The plastic deck of a mobile robot, 2.7 mm thick, has a service opening, and this part carries the 3 mm panel that closes it flush, under its own weight and a leaning hand. With x across and y rearward from the column's axis, the opening starts at an arc of R226 about that axis, runs back between side arcs of R281.5 centred at x ±425, y 255, steps in to x ±140 at y 380 and ends at y 465, with 8 mm corners; the panel is 0.5 mm smaller all round and is held by M4 screws from above at (±60, 225) and (±100, 458). Posts 14 mm across support the deck from below at (±100, 486), no fastener may show on the deck outside the panel, and 100 are needed a year.

The panel needs a rim to lie on and threads to screw into, and a 2.7 mm plastic deck offers neither. A flat frame under the deck gives both. It is laser-cut from 3 mm 5052-H32 sheet, since its curved outline costs no tooling that way, and then tapped.

The band follows the opening and is 26 mm wide. The outer 13 mm is bonded to the deck's underside, so no screw shows. The inner 13 mm carries the panel. Going further out would foul the posts: the rear edge ends at y 478 and they begin at 479.

The panel lies on the frame at the level of the deck's underside, so its top stands only 0.3 mm above the deck. The M4 holes sit near the middle of the inner strip, about 7 mm from the opening's edge. In 3 mm they have four turns of thread, enough for a light panel.

The model, in FreeCAD:

```python
"""Hatch ledge. Bonded under the deck round the opening."""

import math

import FreeCAD as App
import Part
from FreeCAD import Vector

SEAM_D = 452
REAR_SEAM = [(160, 160), (160, 350), (190, 410)]
SERVICE_END, SERVICE_T, SERVICE_LEDGE = [(140, 380), (140, 465)], 3, 13  # the opening's narrow end (x, y), the frame's thickness, and its reach to each side of the opening's edge
SERVICE_SCREWS = [(side * x, y) for side in (1, -1) for x, y in ((60, 225), (100, 458))]
SERVICE_R = 8  # the rounding of the opening's corners


def toward(start, end, distance):
    return start + (end - start).normalize() * distance


def line(start, end):
    return Part.LineSegment(start, end).toShape()


def arc(centre, start, end):
    """The shorter arc about centre from start to end."""
    middle = toward(centre, (start + end) * 0.5, (start - centre).Length)
    return Part.Arc(start, middle, end).toShape()


def service_outline(grow=0, offset=0):
    """The deck's opening: from the arc about the column's axis back between the side arcs.

    The rounded outline is then offset outwards."""
    seam = Part.Circle(*[Vector(x, y, 0) for x, y in REAR_SEAM])
    column, side = Vector(0, 0, 0), seam.Center
    column_r, side_r = SEAM_D / 2 - grow, seam.Radius - grow
    (neck_x, start), (_, end) = SERVICE_END
    neck = Vector(neck_x + grow, start + grow, 0)
    along = (Vector(SEAM_D / 2, REAR_SEAM[1][1] + grow, 0) - neck).normalize()
    out = Vector(-along.y, along.x, 0)

    # centre of the rounding between the column's arc and the side arc
    axis = side - column
    distance = axis.Length
    axis.normalize()
    a = ((column_r + SERVICE_R) ** 2 - (side_r + SERVICE_R) ** 2 + distance ** 2) / (2 * distance)
    h = math.sqrt((column_r + SERVICE_R) ** 2 - a ** 2)
    tip = column + axis * a + Vector(-axis.y, axis.x, 0) * h

    # centre of the rounding between the side arc and the shoulder
    base = neck - out * SERVICE_R
    reach = math.sqrt((side_r + SERVICE_R) ** 2 - (side - base).dot(out) ** 2)
    shoulder = base + along * ((side - base).dot(along) - reach)

    # centre of the rounding at the narrow end
    corner = Vector(neck.x - SERVICE_R, end + grow - SERVICE_R, 0)

    r = SERVICE_R + offset
    p0, p1 = toward(tip, column, r), toward(tip, side, r)
    p2, p3 = toward(shoulder, side, r), shoulder + out * r
    p6, p7 = corner + Vector(r, 0, 0), corner + Vector(0, r, 0)
    half = [arc(tip, p0, p1), arc(side, p1, p2), arc(shoulder, p2, p3)]

    # the inside corner at the neck turns sharp once the offset uses up its radius
    miter = out + along * ((1 - out.x) / along.x)
    inner_r = SERVICE_R - offset
    if inner_r > 0:
        centre = neck + miter * SERVICE_R
        p4, p5 = centre - out * inner_r, centre - Vector(inner_r, 0, 0)
        half += [line(p3, p4), arc(centre, p4, p5)]
    else:
        p4 = p5 = neck + miter * offset
        half.append(line(p3, p4))
    half += [line(p5, p6), arc(corner, p6, p7)]

    edges = half + [line(p7, Vector(-p7.x, p7.y, 0))]
    edges += [edge.mirror(Vector(0, 0, 0), Vector(1, 0, 0)) for edge in reversed(half)]
    edges.append(arc(column, Vector(-p0.x, p0.y, 0), p0))
    return Part.Face(Part.Wire(edges))


ledge = service_outline(offset=SERVICE_LEDGE).extrude(Vector(0, 0, SERVICE_T))
ledge = ledge.cut(service_outline(-SERVICE_LEDGE).extrude(Vector(0, 0, SERVICE_T)))
for x, y in SERVICE_SCREWS:
    ledge = ledge.cut(Part.makeCylinder(4 / 2, SERVICE_T, Vector(x, y, 0)))

result = ledge
Part.show(result)
```
